A potentiometer reads the pitch angle of a walking robot's hip or ankle from the end of the joint's shaft, to which its spindle is rigidly fixed, so its holder must stop the body from turning yet follow a few hundredths of a millimetre of run-out. The body is 16 mm across and 13 mm long, with an M7 bush 4 mm long, a 2 mm nut, and a 1.6 mm locating lug 7 mm below the bush's centre. Measured from that centre at the body's mounting face, a strip 10 mm wide lies 34 mm below, its middle 16 mm out on the body's side, with M4 threads 13 mm to either side. Four are needed a year.

Since the spindle is fixed in the shaft, a stiff bracket would load the potentiometer's bearing at every turn. I use 0.5 mm spring strip of 301 stainless steel; a 2 mm sheet would be 64 times as stiff in bending.

It's an angle 38 mm wide. The upright has a 7.2 mm hole for the bush and a 1.7 mm hole for the lug, which fixes the body's angle, and it ends 10 mm above the centre. The flange reaches 21 mm out, to the far edge of the strip, so the length between bend and strip is free to flex. The width holds the body against turning.

The screws' 4.5 mm holes lie beyond the body's 13 mm length, where a key reaches them from above. The outline and holes are laser cut flat. The bend has an inner radius of 2 mm, four times the thickness, because hard strip cracks in a sharp one.

The part in CadQuery (millimetres):

```python
"""Pitch pot bracket."""

import cadquery as cq

CLEAR = {3: 3.4, 4: 4.5, 5: 5.5, 6: 6.6}  # ISO 273
BASE_Z = 36  # from the base's face to the axes
POT_BUSH = 7
POT_LUG = 1.6
POT_LUG_AT = 7
POT_HOLE, POT_LUG_HOLE = POT_BUSH + 0.2, POT_LUG + 0.1
SHEET_T, BEND_R = 0.5, 2  # spring strip: it keeps the pot from turning, and follows the shaft's run-out
PACKING_W, PACKING_T = 10, 2  # under a pitch bracket's screws, so that its flange can spring
PITCH_POT_FOOT = 16  # out from the pot's face
PITCH_POT_SCREWS = [(x, PITCH_POT_FOOT) for x in (-13, 13)]
BRACKET_TIP = 10  # past the pot's axis


def bracket(wide, high, flange, inward, hole, holes):
    """An angle that holds a pot at the origin, on its face z = 0; its flange lies on y = -high, behind the pot or inward toward the joint."""
    way = 1 if inward else -1
    heel = 0 if inward else SHEET_T
    bend = BEND_R + SHEET_T
    angle = (
        cq.Workplane("YZ")
        .moveTo(BRACKET_TIP, heel)
        .lineTo(bend - high, heel)
        .tangentArcPoint((-high, heel + way * bend), relative=False)
        .lineTo(-high, way * flange)
        .lineTo(SHEET_T - high, way * flange)
        .lineTo(SHEET_T - high, heel + way * bend)
        .tangentArcPoint((bend - high, heel + way * SHEET_T), relative=False)
        .lineTo(BRACKET_TIP, heel + way * SHEET_T)
        .close()
        .extrude(wide / 2, both=True)
    )
    pot_holes = (
        cq.Workplane("XY")
        .circle(POT_HOLE / 2)
        .moveTo(0, -POT_LUG_AT)
        .circle(POT_LUG_HOLE / 2)
        .extrude(SHEET_T)
    )
    screw_holes = (
        cq.Workplane("XZ", origin=(0, SHEET_T - high, 0))
        .pushPoints([(x, way * z) for x, z in holes])
        .circle(hole / 2)
        .extrude(SHEET_T)
    )
    return angle.cut(pot_holes).cut(screw_holes)


PITCH_BRACKET = dict(wide=38, high=BASE_Z - PACKING_T, flange=PITCH_POT_FOOT + PACKING_W / 2, inward=False, hole=CLEAR[4], holes=PITCH_POT_SCREWS)

result = bracket(**PITCH_BRACKET)
```
